This shaft takes a crawler track's drive from a sealed reducer to a chain sprocket. Measured outward from the end face of the reducer's cup, a 35 x 60 x 10 mm crossed roller bearing lies from 3.7 to 13.7 mm, a lip seal for a 40 mm shaft from 15.2 to 20.2 mm, and the sprocket seats at 24.7 mm. The cup has a 16 mm bore, 4.3 mm deep, and eight 5.5 mm holes on a 24 mm circle; the sprocket is 5.3 mm thick, with a 16 mm bore and six 5.5 mm holes on a 27 mm circle. The shaft turns at 72 rpm with 25 N m, and 50 N m at peak, when the chain pulls sideways with 1.1 kN. Chain grease lies outside the seal. Twenty are needed a year.

The seal's lip decides the material: it needs a hard, smooth track that doesn't rust, so I turn the shaft from stainless 420, harden the 40 mm land and grind it together with the bearing seat. That land's inner end is also the bearing's shoulder. On the other side a circlip in a 33 mm groove holds the inner ring, within the 3.7 mm that the cup leaves.

Short 16 mm pilots at both ends centre cup and sprocket, and M5 threads clamp them. Friction carries the torque. At the cup, 50 N m on a 12 mm radius is 520 N a screw; at the sprocket, on 13.5 mm, it is 620 N. With a friction of 0.15 that asks for 3.5 and 4.1 kN of clamping, which strong M5 screws give. The threads are blind from both ends, and about 5 mm of steel stays between them. A 12.5 mm bore, 20 mm deep, lightens the middle.

The seal goes on over the sprocket end. Its free lip is a millimetre or more under 40 mm, so on a plain 0.5 mm chamfer, down to 39 mm, it could catch on the edge and turn over. That end therefore has a smooth lead-in of 20 degrees down to 37 mm: it is 4.1 mm long, and starts 0.4 mm beyond the seal.

The model, in FreeCAD:

```python
"""Track shaft. z runs outward from the robot's middle plane; the end face of the reducer's cup (the flexspline) lies at z = 126.3."""

import math
import FreeCAD as App
import Part
from FreeCAD import Vector

PITCH = {2.5: 0.45, 3: 0.5, 4: 0.7, 5: 0.8, 6: 1, 8: 1.25}  # ISO coarse threads
TAP_DRILL = {2.5: 2.05, 3: 2.5, 4: 3.3, 5: 4.2, 6: 5, 8: 6.8}
PLAY = 0.04
PRESS = 0.01
LEAD_IN = 0.5
SPLINE_Z = 105  # seat of the circular spline
CUP_L = 21.3
CUP_BORE = 16
CUP_SCREW = 5
OUTPUT_Z = SPLINE_Z + CUP_L  # the flexspline's face
BEARINGS = {"6714": (70, 85, 7), "6800": (10, 19, 5), "6801": (12, 21, 5), "6804": (20, 32, 7), "6805": (25, 37, 7), "6809": (45, 58, 7), "6816": (80, 100, 10), "RB3510": (35, 60, 10)}
CIRCLIPS = {25: (23.9, 1.2, 1.3, 4.4), 35: (33, 1.5, 1.6, 5.6), 45: (42.5, 1.75, 1.85, 6.7)}  # DIN 471: groove, thickness, slot, lug
SHAFT_BORE = 12.5
SPROCKET_Z = 151
SPROCKET_PILOT = 16
TRACK_BEARING_Z = 130
TRACK_SEAL = (40, 52, 5)
SEAL_LEAD_D, SEAL_LEAD_ANGLE = 37, 20  # a smooth cone at the sprocket end opens the seal's lip
Z = Vector(0, 0, 1)


def circle_of(d, count, start=0):
    return [(d / 2 * math.cos(a), d / 2 * math.sin(a)) for a in (math.radians(start + 360 * k / count) for k in range(count))]


CUP_BOLTS = circle_of(24, 8)
SPROCKET_BOLTS = circle_of(27, 6)


def drill(shape, points, z, into, d, depth):
    """Holes from the face at z, running along into."""
    return shape.cut([Part.makeCylinder(d / 2, depth, Vector(x, y, z), into) for x, y in points])


def tap(shape, points, z, into, size, depth):
    """A plain thread; a blind one is drilled three pitches deeper."""
    shape = drill(shape, points, z, into, size, depth)
    return drill(shape, points, z, into, TAP_DRILL[size], depth + 3 * PITCH[size])


def contour(steps):
    """The (r, z) line of a stepped shaft. steps: (diameter, where it starts), and last where it ends.
    Each step that faces an end gets a lead-in."""
    *rows, end = steps
    radii, starts = [d / 2 for d, _ in rows], [z for _, z in rows] + [end]
    line = []
    for k, r in enumerate(radii):
        for z, others, into in ((starts[k], radii[:k], 1), (starts[k + 1], radii[k + 1:], -1)):
            rise = r - max(others, default=r - 9)
            c = min(LEAD_IN, round(rise * 0.4, 1), round((starts[k + 1] - starts[k]) / 4, 1))
            line += [(r - c, z), (r, z + into * c)][::into] if c >= 0.3 else [(r, z)]
    return line


def spun(points):
    section = Part.makePolygon([Vector(r, 0, z) for r, z in points + points[:1]])
    return Part.Face(section).revolve(Vector(0, 0, 0), Z, 360)


def turned(outside):
    return spun(contour(outside) + [(0, outside[-1]), (0, outside[0][1])])


def clip_groove(d, z, beyond=0):
    return (CIRCLIPS[d][0], z), (d + beyond, z + CIRCLIPS[d][2])


CUP_ROWS = ((CUP_BORE - 0.02, OUTPUT_Z - 3),)
CROSS_BORE, CROSS_D, CROSS_W = BEARINGS["RB3510"]
TRACK_SHAFT_PROFILE = (*CUP_ROWS, (CROSS_BORE - 0.1, OUTPUT_Z), *clip_groove(35, TRACK_BEARING_Z - CIRCLIPS[35][2], PRESS), (TRACK_SEAL[0], TRACK_BEARING_Z + CROSS_W),
                       (SPROCKET_PILOT - PLAY, SPROCKET_Z), SPROCKET_Z + 4)
SEAL_LEAD_R, CUT_R = SEAL_LEAD_D / 2, TRACK_SEAL[0] / 2 + 1  # the cut runs out beyond the land
SEAL_LEAD_LINE = [(SEAL_LEAD_R, SPROCKET_Z), (CUT_R, SPROCKET_Z), (CUT_R, SPROCKET_Z - (CUT_R - SEAL_LEAD_R) / math.tan(math.radians(SEAL_LEAD_ANGLE)))]

shaft = turned(TRACK_SHAFT_PROFILE)
shaft = shaft.cut(spun(SEAL_LEAD_LINE))  # the seal goes on over this end
shaft = drill(shaft, [(0, 0)], OUTPUT_Z - 3, Z, SHAFT_BORE, 20)  # lightens it
shaft = tap(shaft, CUP_BOLTS, OUTPUT_Z, Z, CUP_SCREW, 7)
shaft = tap(shaft, SPROCKET_BOLTS, SPROCKET_Z, -Z, 5, 8)

result = shaft
Part.show(result)
```
